- The playing surface of a fretless oud, on which 11 strings are pressed and slid.
- Datum: the middle of the nut's front face, on the neck's flat face; distances run toward the body.
- It is glued on the neck, 38 mm wide at the nut and 56 mm at 195 mm. There the face runs on level into the body's spruce top.
- An inlaid ring of 49.6 mm outer radius, centred at 382 mm, must stay visible.
- The strings' undersides stand 2.7 mm above the neck's face at the nut and 4.6 mm at 195 mm. Over the board they should clear by under 1 mm at the nut, and by 2 to 3.5 mm at 195 mm.
- High notes are played mostly on the treble side.
- 300 a year.

With no frets, the strings rub straight on the wood, so it has to be hard and close-grained. I use rosewood, stained black.

The string heights fix the thickness between 1.7 and 2.6 mm. At 2 mm the strings clear by 0.7 mm at the nut and 2.6 mm at the body, and there is some wood for levelling later.

The sides keep the neck's taper and carry on over the top. On the treble side the board runs right up to the ring, about 347 mm from the nut, and is cut to its curve. On the bass side those notes are seldom needed, so the board ends sooner, in a round sweep that starts 311 mm from the nut. It is one flat piece, routed to outline, with a plain glue face below.

CAD program (CadQuery, mm):

```python
"""Fingerboard. It runs on over the top: round on the bass side, and up to the main ring on the treble side.

The origin is at the body's tail, level with the neck's flat face: x runs to the treble side, y toward the nut, whose front face is y = 685, and z toward the strings.
"""

import cadquery as cq

BODY_L = 490
MAIN_Y = 303
MAIN_RINGS = (46.5, 49)
RING_W = 1.2
BRIDGE_Y = 100
SCALE = 585
NUT_Y = BRIDGE_Y + SCALE
NECK_L = NUT_Y - BODY_L
NECK_W = 56
NUT_W = 38
BOARD_T, BOARD_CORNER, BOARD_END = 2, 374, (-9, 353.5)


def half(y):
    return NUT_W / 2 + (NECK_W - NUT_W) / 2 * (NUT_Y - y) / NECK_L


board = (
    cq.Workplane("XY")
    .moveTo(half(MAIN_Y), MAIN_Y)
    .lineTo(half(NUT_Y), NUT_Y)
    .lineTo(-half(NUT_Y), NUT_Y)
    .lineTo(-half(BOARD_CORNER), BOARD_CORNER)
    .tangentArcPoint(BOARD_END, relative=False)
    .lineTo(0, MAIN_Y)
    .close()
    .extrude(BOARD_T)
)

ring = (
    cq.Workplane("XY")
    .moveTo(0, MAIN_Y)
    .circle(MAIN_RINGS[-1] + RING_W / 2)
    .extrude(BOARD_T)
)

result = board.cut(ring)
```
